This wall closes the rear of a snow robot's folded steel hull and carries what hangs behind it. Measured from the hull's middle (x, to the right) and the ground (z), the hull's inner faces lie at x ±135 and z 66, with bends of 5 mm inside radius, and its sides end at z 272. Two balance plates, 10.6 kg together and 40 mm deep, hang behind on M10 bolts at (-112, 108) and (112, 222). Covers stand on M4 studs 6 mm long at (±72, 203), (±72, 266) and (±60, 150). Leads pass in 25 mm grommets at (-105, 150) and (-105, 229). A battery between x -40 and 96 stands only 0.5 mm ahead of the wall, so nothing may protrude there. Salt water reaches it; 3,000 are needed a year.

The wall is a flat plate with many holes, so I laser-cut it from S235, weld it into the hull and powder-coat it with the hull.

It is 6 mm thick. The 6 mm studs then fill their threads and end flush, which keeps the face behind the battery flat, and M4 gets one and a half diameters of thread. The balance plates ask little: at five times their weight they pull 10.6 × 9.81 × 5 = 520 N, shared by two M10 bolts in 11 mm clearance holes.

The outline fills the hull from side to side and up to z 272, so it can be welded along three edges. Its lower corners are cut off by 5 × 5 mm, which clears the hull's bends. The six cover holes are tapped M4, so they need no nuts behind the battery.

The model, in build123d:

```python
"""Tail wall, drawn flat: x is the hull's x, y is the height z above the ground, and the thickness runs backward from the battery's side at z = 0."""

from build123d import *

CLEAR = {3: 3.4, 4: 4.5, 5: 5.5, 6: 6.6, 8: 9, 10: 11}  # clearance holes, ISO 273
HULL_X = 139
HULL_T = 4
HULL_Z = (62, 272)
HULL_IN, FLOOR = HULL_X - HULL_T, HULL_Z[0] + HULL_T
TAIL_T = 6
WEIGHT_BOLTS = [(-112, 108), (112, 222)]
PORT_D = 25
FASCIA_SCREWS = [(x, z) for x in (-72, 72) for z in (203, 266)]
SKIRT_SCREWS = [(x, 150) for x in (-60, 60)]


def both(half):
    """A symmetric outline from its right half."""
    return [*half, *[(-x, y) for x, y in reversed(half)]]


def outline(points, inset=0.0, r=0.0):
    """A polygon's face, moved in by inset, with rounded corners."""
    corners = [Vector(*p) for p in points]
    if sum(a.cross(b).Z for a, b in zip(corners, corners[1:] + corners[:1])) < 0:
        corners.reverse()
    moved = []
    for k, corner in enumerate(corners):
        a, b = (Vector(0, 0, 1).cross(v.normalized()) for v in (corner - corners[k - 1], corners[(k + 1) % len(corners)] - corner))
        moved.append(corner + (a + b) * (inset / (1 + a.dot(b))))
    face = Face(Wire.make_polygon(moved))
    return face.fillet_2d(r, face.vertices()) if r else face


def cross_wall(top):
    """Outline of a wall that stands in the hull, with its corners cut to clear the bends."""
    return outline(both([(HULL_IN, top), (HULL_IN, FLOOR + 5), (HULL_IN - 5, FLOOR)]))


TAIL_PORTS = [(-105, 150), (-105, 229)]

with BuildPart() as wall:
    with BuildSketch():
        add(cross_wall(HULL_Z[1]))
        with Locations(*TAIL_PORTS):
            Circle(PORT_D / 2, mode=Mode.SUBTRACT)
        with Locations(*FASCIA_SCREWS, *SKIRT_SCREWS):
            Circle(2, mode=Mode.SUBTRACT)  # M4; the standoffs' studs end flush, so that the pack has a flat wall behind it
        with Locations(*WEIGHT_BOLTS):
            Circle(CLEAR[10] / 2, mode=Mode.SUBTRACT)
    extrude(amount=TAIL_T)

result = wall.part
```
